A black laptop stand needs a silver edge along its front and both sides. This piece provides it and carries no load.

Datum: x = 0 on the centre line, y to the rear, z = 0 on the stand's flat face; mm.

- The stand's edge lies at x ±177.85 and y −163.85 at z 15, with front corners of about R10. It leans inwards by 0.6° going down.
- Seen from the side, the stand's face rises at 28° forward of y −141 and falls at 72° behind y 117.5, down to z −46. The front bend is rounded to R4 and the rear one to R14.
- Its rim reaches 9 below the face.
- Fixing points face down at z −15, for 2.9 screws: (±169, −95), (±169, 85) and (±60, −153).
- The fixings must not show from above.
- Indoor use, handled daily.
- 100,000 a year.

A separate piece can be painted all over, with no masking against the black. I mould it in ABS and spray it silver.

It is a U, open at the rear, with a 2 mm wall that follows the stand's edge at a gap of 0.15 mm. Its crest stands 1 mm above the face and is rounded to R0.8. Behind the bend it falls at 70.5°, against the face's 72°, so it stands up to about 2.3 mm proud near the ends. The wall has the same 0.6° lean, which also serves as draft.

Six lugs, 2 mm thick and 9 mm wide, reach under the stand to the fixing points, so the screws are hidden.

The melt has a long way to run from the front to the two ends. A band 2.8 mm thick, tucked below the stand's rim, leads it along the sides. Behind the bend the ends run down the skirt to z −48 and thin from 2 to 1 mm, which is acceptable because they carry nothing.

The part in CadQuery (millimetres):

```python
"""Trim."""

from math import radians, tan
import cadquery as cq

WIDTH, FRONT, CORNER = 360, -166, 12
TOP, BOTTOM = 15, -55  # heights between which the walls are drafted
DRAFT = 0.6
LIP_Y, LIP_R, LIP_ANGLE = -141, 4, 28
BEND_Y, BEND_R = 117.5, 14
RIM_DEPTH = 9
SCREW_HOLE = 3.2
SIDE_SCREWS = [(x, y) for x in (-169, 169) for y in (-95, 85)]
FRONT_SCREWS = [(x, -153) for x in (-60, 60)]
TRIM_WALL = 2
TRIM_R = 0.8
TRIM_PROUD = 1
TRIM_ANGLE = 70.5
TRIM_TIP, TRIM_TAPER = 1, 2.5  # the two ends are a mirrored pair: how much thinner each is at its point, and the angle
TRIM_Z, TRIM_END, LUG_W, LUG_T = -17, -48, 9, 2
BAND_WALL, BAND_Z, BAND_END = 2.8, -RIM_DEPTH - 0.5, BEND_Y - 26  # a band that leads the melt to the ends


def rounded(corners):
    """A sketch from rows of (u, v, corner radius)."""
    outline = cq.Sketch().polygon([corner[:2] for corner in corners + corners[:1]])
    for u, v, r in corners:
        if r:
            outline = outline.vertices(cq.selectors.NearestToPointSelector((u, v, 0))).fillet(r).reset()
    return outline


def patch(x0, x1, y0, y1, r=0):
    return rounded([(x0, y0, r), (x1, y0, r), (x1, y1, r), (x0, y1, r)])


def plan(inset):
    return patch(inset - WIDTH / 2, WIDTH / 2 - inset, FRONT + inset, WIDTH / 2, CORNER - inset)


def drafted(inset):
    """The plan drawn from TOP to BOTTOM, narrowing on its way."""
    return cq.Workplane("XY", origin=(0, 0, TOP)).placeSketch(plan(inset)).extrude(BOTTOM - TOP, taper=DRAFT)


def across(sketch):
    """A side view (y, z) drawn along x."""
    return cq.Workplane("YZ", origin=(-WIDTH, 0, 0)).placeSketch(sketch).extrude(2 * WIDTH)


def under(drop, skirt):
    """All that lies under the deck's wave of lip, flat and skirt, lowered by drop."""
    lip, bend = LIP_Y - drop * tan(radians(LIP_ANGLE / 2)), BEND_Y - drop * tan(radians(skirt / 2))
    run, fall = 80, 100
    return across(rounded([(lip - run, -drop - fall, 0), (bend + fall / tan(radians(skirt)), -drop - fall, 0),
                           (bend, -drop, BEND_R - drop), (lip, -drop, LIP_R + drop),
                           (lip - run, run * tan(radians(LIP_ANGLE)) - drop, 0)]))


trim = drafted(0).cut(drafted(TRIM_WALL)).intersect(under(-TRIM_PROUD, TRIM_ANGLE))
trim = (
    trim.faces().filter(lambda face: face.normalAt().z > 0.2)
    .edges().filter(lambda edge: edge.Length() > 2 * TRIM_WALL)
    .fillet(TRIM_R)
)
trim = trim.intersect(
    across(rounded([(FRONT - 5, TOP, 0), (FRONT - 5, TRIM_Z, 0), (BEND_Y - 14, TRIM_Z, 20),
                    (BEND_Y + 2, TRIM_END, 4), (BEND_Y + 17, TRIM_END, 2), (BEND_Y + 17, TOP, 0)]))
)

# the ends thin to 1 mm, and a thicker band runs under the deck's rim
tip = WIDTH / 2 - (TOP - TRIM_END) * tan(radians(DRAFT)) - TRIM_TIP
wide = tip + (TOP - TRIM_END) * tan(radians(TRIM_TAPER))
trim = trim.intersect(
    cq.Workplane("XZ", origin=(0, WIDTH, 0))
    .polyline([(-tip, TRIM_END), (tip, TRIM_END), (wide, TOP), (-wide, TOP)])
    .close()
    .extrude(2 * WIDTH)
)
band = (
    drafted(TRIM_WALL / 2)
    .cut(drafted(BAND_WALL))
    .intersect(across(patch(FRONT, BAND_END, TRIM_Z, BAND_Z)))
)
trim = trim.union(band)

# screw lugs
lug_plane = cq.Workplane("XY", origin=(0, 0, TRIM_Z))
lugs = (
    cq.Workplane("XY", origin=(0, 0, TRIM_Z))
    .pushPoints([(x * (1 + 8 / abs(x)), y) for x, y in SIDE_SCREWS])
    .slot2D(16 + LUG_W, LUG_W)
    .pushPoints([(x, y - 8) for x, y in FRONT_SCREWS])
    .slot2D(16 + LUG_W, LUG_W, 90)
    .extrude(LUG_T)
    .intersect(cq.Workplane("XY", origin=(0, 0, TRIM_Z)).placeSketch(plan(TRIM_WALL / 2)).extrude(LUG_T))
    .cut(
        cq.Workplane("XY", origin=(0, 0, TRIM_Z))
        .pushPoints(SIDE_SCREWS + FRONT_SCREWS)
        .circle(SCREW_HOLE / 2)
        .extrude(LUG_T)
    )
)

result = trim.union(lugs)
```
